Lower front sheet of a vending cabinet's door, leaned on and kicked by the public. Positions are x from mid-width and z from the floor, in mm.

- Cabinet: 521 wide, underside at 121, lower corners rounded to 35. The sheet ends at a seam at 929.
- Door stiles behind it: 19 deep, outer faces at ±259.
- Two hinge lugs, 13 wide, join its left edge at 215 and 700.
- Cup bay behind: x -19 to 189, z 581 to 800. Sachet pocket: x -221 to -114, floor at 857.
- Note reader's face, 72 x 96, comes through at (-152.5, 740); four M5 weld studs on the sheet's rear, at 70 x 124, hold it.
- Card reader at (-72.5, 746): 30 square plug, four M4 screws at 46 x 56.
- Lock barrel at (181, 343): 19 across, 16 over flats.
- Flat seats for wheel mounts: 130 across at (264, 273), which overhangs the right edge, and 58 at (-213, 157).
- 120 a year.

One sheet has to close the door, frame five units and give the hinges an edge to hold. I cut it by laser from 1.52 mm DC01 and fold both sides back.

The returns are 20.6 mm deep in all, so they wrap the stiles and end flush with their rear. They also give the hinge lugs a flat face. They start at 160 mm, above the rounded corners, because a straight fold can't follow a curve.

The bay opening is 198 mm square with 22 mm corners, and the sachet port 104 x 54 mm. Both lie just inside the spaces behind, so no raw edge of those shows. The readers' cut-outs have 0.5 mm of play all round. The lock's hole keeps two flats, 16.2 mm apart, so that the barrel can't turn with the key. The sheet is welded to the door frame and powder-coated with it.

The part in CadQuery (millimetres):

```python
"""Door skin."""

import math
import cadquery as cq

SKIN = 1.52
STILE = 19.05
CLEAR = {3: 3.4, 4: 4.5, 5: 5.5, 6: 6.6, 10: 11}  # clearance holes, ISO 273
WIDTH = 521
DEPTH = 436
X, Y = WIDTH / 2, DEPTH / 2
FLOOR_Z, WAIST_Z, BELLY_R = 121, 929, 35  # cabinet's underside, seam at the sheet's upper edge, round lower corners
FOOT_Z = 160
STILE_Y = -Y + SKIN + STILE / 2
DOOR_Y = STILE_Y + STILE / 2  # its rear face
LOCK_AT = (181, 343)
BAY = (85, 688, 198, 198, 22, 18)
PORT = (-168, 886, 104, 54, 7, 9)
NOTE_AT = (-152.5, 740)
NOTE_FACE = (72, 96)
CARD_AT = (-72.5, 746)
CARD_CUT = (30, 30)
CARD_PITCH = (46, 56)


def front(y):
    """Workplane with x and z; it extrudes toward the front."""
    return cq.Workplane("XZ", origin=(0, y, 0))


def pane(x, z, w, h, r):
    """A piece of the sheet's thickness with round corners, to cut an opening."""
    return front(-Y + SKIN).center(x, z).rect(w, h).extrude(SKIN).edges("|Y").fillet(r)


edge = X - 2 * SKIN
bottom = FLOOR_Z + 0.5
skin = (
    front(-Y + SKIN)
    .center(0, (bottom + WAIST_Z) / 2)
    .rect(2 * edge, WAIST_Z - bottom)
    .extrude(SKIN)
    .edges("|Y")
    .edges("<Z")
    .fillet(BELLY_R - 2 * SKIN)
)
for opening in (BAY, PORT):
    skin = skin.cut(pane(*opening[:5]))
skin = skin.cut(pane(*NOTE_AT, NOTE_FACE[0] + 1, NOTE_FACE[1] + 1, 4.5))
skin = skin.cut(pane(*CARD_AT, CARD_CUT[0] + 1, CARD_CUT[1] + 1, 1))

# 19 mm cam lock with two flats
lock_plane = front(-Y + SKIN).center(*LOCK_AT)
lock_hole = lock_plane.circle(19.2 / 2).extrude(SKIN).intersect(
    front(-Y + SKIN).center(*LOCK_AT).rect(20, 16.2).extrude(SKIN)
)
skin = skin.cut(lock_hole)

# side flange, bent back from the sheet with an inner radius of its thickness
bend_y = -Y + 2 * SKIN
c = math.sqrt(0.5)
flange = (
    cq.Workplane("XY", origin=(0, 0, FOOT_Z))
    .moveTo(edge, -Y)
    .threePointArc((edge + 2 * SKIN * c, bend_y - 2 * SKIN * c), (X, bend_y))
    .lineTo(X, DOOR_Y)
    .lineTo(X - SKIN, DOOR_Y)
    .lineTo(X - SKIN, bend_y)
    .threePointArc((edge + SKIN * c, bend_y - SKIN * c), (edge, -Y + SKIN))
    .close()
    .extrude(WAIST_Z - FOOT_Z)
)
skin = skin.union(flange).union(flange.mirror("YZ"))

reader_screws = (
    front(-Y + SKIN)
    .center(*CARD_AT)
    .rarray(*CARD_PITCH, 2, 2)
    .circle(CLEAR[4] / 2)
    .extrude(SKIN)
)
skin = skin.cut(reader_screws)

result = skin
```
